We need the seal for the drain cap of a drone's spray tank. The cap screws onto a plastic neck whose flat end has a 48 mm bore and is 58 mm across inside its chamfer. In the cap, the seal lies in a recess 61.4 mm in diameter and 2 mm deep, behind a throat of 60.2 mm. The cap is drawn with 1.6 mm between its floor and the neck; it is tightened by hand, and only the seal stops it.

Liquid pressure is taken as 0.05 bar. Pesticides, some with solvents, stand on the seal for days. The cap comes off every evening over wet ground, and the seal must not drop out. The yearly need is 200, plus spares.

The chemicals settle the material: FKM stands many solvents that would swell ordinary rubbers.

At 0.05 bar a flat ring is enough. It is 2 mm thick, so closing to the drawn 1.6 mm would squeeze it by a fifth. A hand does not get that far. The neck's end face, 58 mm across with a 48 mm bore, has 832 mm², and FKM of 70 Shore A has a modulus of about 7 MPa, so a fifth takes at least 0.2 x 7 x 832 = 1,160 N. With a lever of about 15 mm for pitch and friction, that is 17 N·m. A hand gives about 6 N·m, or 400 N, and the cap stops at about 1.9 mm. The ring then bears on the neck with 400 / 832 = 0.48 MPa, over ninety times the liquid's 0.005 MPa, so it still seals, but it takes up only about 0.1 mm of unevenness in the neck's end.

The bore is 48 mm, level with the neck's, so the ring covers the whole end face and leaves no ledge in the outlet. The outside is 61.2 mm. That fits the recess with 0.1 mm all round and is 1 mm larger than the throat, so the ring is pressed in past the throat and stays in the cap when it is taken off.

A plain flat ring can be cut from sheet on a steel-rule die, which is cheap enough for a few hundred and makes spares easy.

The part in CadQuery (millimetres):

```python
"""Sump gasket."""

import cadquery as cq

SUMP_D = 60
NECK_WALL = 6
GASKET_T = 2


def gasket_sizes(d): return d + 1.2, d - 2 * NECK_WALL


def gasket(d):
    outside, inside = gasket_sizes(d)
    return cq.Workplane("XY").circle(outside / 2).circle(inside / 2).extrude(-GASKET_T)


result = gasket(SUMP_D)
```
